- Axle for one track roller, on which a valve's carrier first rolls and then rocks.
- Datum: the carrier's outer flank.
- Inward: a hardened arm 18 mm thick with an 11.97 mm bore right through. A bellows moves beyond it, so nothing may stand out more than 2 mm there.
- Outward: the roller, 15 mm wide, 32 mm across, bore 12 mm. It must stay on, yet come off for service.
- Room past the roller: a channel 22 mm wide whose floor is 21.7 mm from the flank.
- Peak load: 6.1 kN across the roller's middle. Slow rolling, greased, 5 to 60 °C.
- 800 a year, two in each drive.

Bending decides whether 12 mm is enough. The load acts 7.5 mm from the arm: 6.1 kN x 7.5 mm / 170 mm³ = 270 MPa. Hardened shaft steel takes that, and ground 12 mm shafting comes ready to size, so the pin is only cut off, grooved and chamfered.

It presses into the arm with 0.03 mm of interference over the full 18 mm and ends flush inside, clear of the bellows.

Outside, an E-clip holds the roller and comes off with simple tools. Its groove is 1.25 mm wide and 10 mm in diameter, and starts 15.05 mm from the flank, so the roller has 0.05 to 0.1 mm of end play. The groove lies beyond the load and does not weaken the loaded section. A 1.4 mm nose remains outside it.

The pin is 35.7 mm long and stands out 17.7 mm, 4 mm short of the channel's floor. The 0.3 mm chamfers lead it into the bore.

CAD program (CadQuery, mm):

```python
"""Pivot pin. Its outer end lies on y = 0."""

import cadquery as cq

ROLLER_W = 15
PIN_D = 12
PLATE_Y = 65
RAIL_T = 15
FORK_IN = 31.8
ARM_OUT = PLATE_Y - RAIL_T - 0.2
E_CLIP_BORE = 10
E_GROOVE_W = 1.25
PIN_NOSE = 1.4
E_CLIP_Y = ARM_OUT + ROLLER_W + 0.05
PIN_END = E_CLIP_Y + E_GROOVE_W + PIN_NOSE
PIVOT_PIN_L = PIN_END - FORK_IN
SHAFT_CHAMFER = 0.3
d = PIN_D
length = PIVOT_PIN_L
grooves = [PIN_NOSE]

pin = (
    cq.Workplane("XZ")
    .circle(d / 2)
    .extrude(-length)
    .edges("%CIRCLE")
    .chamfer(SHAFT_CHAMFER)
)
for y in grooves:
    groove = (
        cq.Workplane("XZ", origin=(0, y, 0))
        .circle(d)
        .circle(E_CLIP_BORE / 2)
        .extrude(-E_GROOVE_W)
    )
    pin = pin.cut(groove)

result = pin
```
